Both sides of a bench wafer machine are open between its deck and its head, where a lift and rocking retainers move, and each needs a guard that keeps hands out but lets the operator see the wafers. The guard rests on four 7 mm standoffs that hold it 12 mm outside the body, with M3 screws 28 and 278 mm forward of the bulkhead and 397.5 and 792 mm above the bench; it may take up the side from the bulkhead to the front bar's face, 305 mm forward, and from the deck strip's underside at 390 mm to the head bar's top at 824 mm. Expect a push of 20 N, 18 to 26 °C, wiping by hand with dilute isopropanol, and 120 guards a year.

Seeing the wafers calls for a clear sheet. I choose tinted polycarbonate, 5 mm thick, which bears wiping with dilute isopropanol. Cast acrylic is stiffer, and a laser cuts it to its final shape with clean edges, but alcohol can craze it where it is stressed, so it should be cleaned with water only, which falls short of the brief. A laser chars polycarbonate, so the sheet is milled to shape and deburred. It also scratches more easily than acrylic, and is wiped with a soft cloth.

The sheet is 300 × 430 mm with 10 mm corners. It is flat and has no front or back, so one piece serves left and right.

A push of 20 N in the middle bends it by about 20 × 394.5³ / (48 × 2,350 × 3,125) = 3.5 mm, and the body is 12 mm away.

The four holes are 4 mm for M3 screws. Over 8 °C polycarbonate grows about 0.13 mm more than the aluminium frame between the upper and lower screws, and 0.5 mm of play round each screw takes that up.

The model, in build123d:

```python
"""Shield, milled from 5 mm tinted polycarbonate.

z = 0 is its lower edge, 390 mm above the bench; y = 0 is the bulkhead's face, with forward negative; x = 0 is the middle of its thickness."""

from build123d import *

DECK_TOP = 405
DECK_T = 15
DECK_Z = DECK_TOP - DECK_T
SHIELD_T, SHIELD_Y, SHIELD_Z, SHIELD_R = 5, (-303, -3), (390, 820), 10
STANDOFF_Y = (-278, -28)
STANDOFF_Z = (DECK_Z + DECK_T / 2, 792)


def span(u0, u1, v0, v1, radius=0, mode=Mode.ADD):
    """A rectangle between its edges, in the open sketch."""
    with Locations(((u0 + u1) / 2, (v0 + v1) / 2)):
        if radius:
            RectangleRounded(abs(u1 - u0), abs(v1 - v0), radius, mode=mode)
        else:
            Rectangle(abs(u1 - u0), abs(v1 - v0), mode=mode)


with BuildPart() as shield:
    with BuildSketch(Plane.YZ):
        span(*SHIELD_Y, 0, SHIELD_Z[1] - SHIELD_Z[0], SHIELD_R)
        with Locations(*[(y, z - SHIELD_Z[0]) for y in STANDOFF_Y for z in STANDOFF_Z]):
            Circle(2, mode=Mode.SUBTRACT)
    extrude(amount=SHIELD_T / 2, both=True)

result = shield.part
```
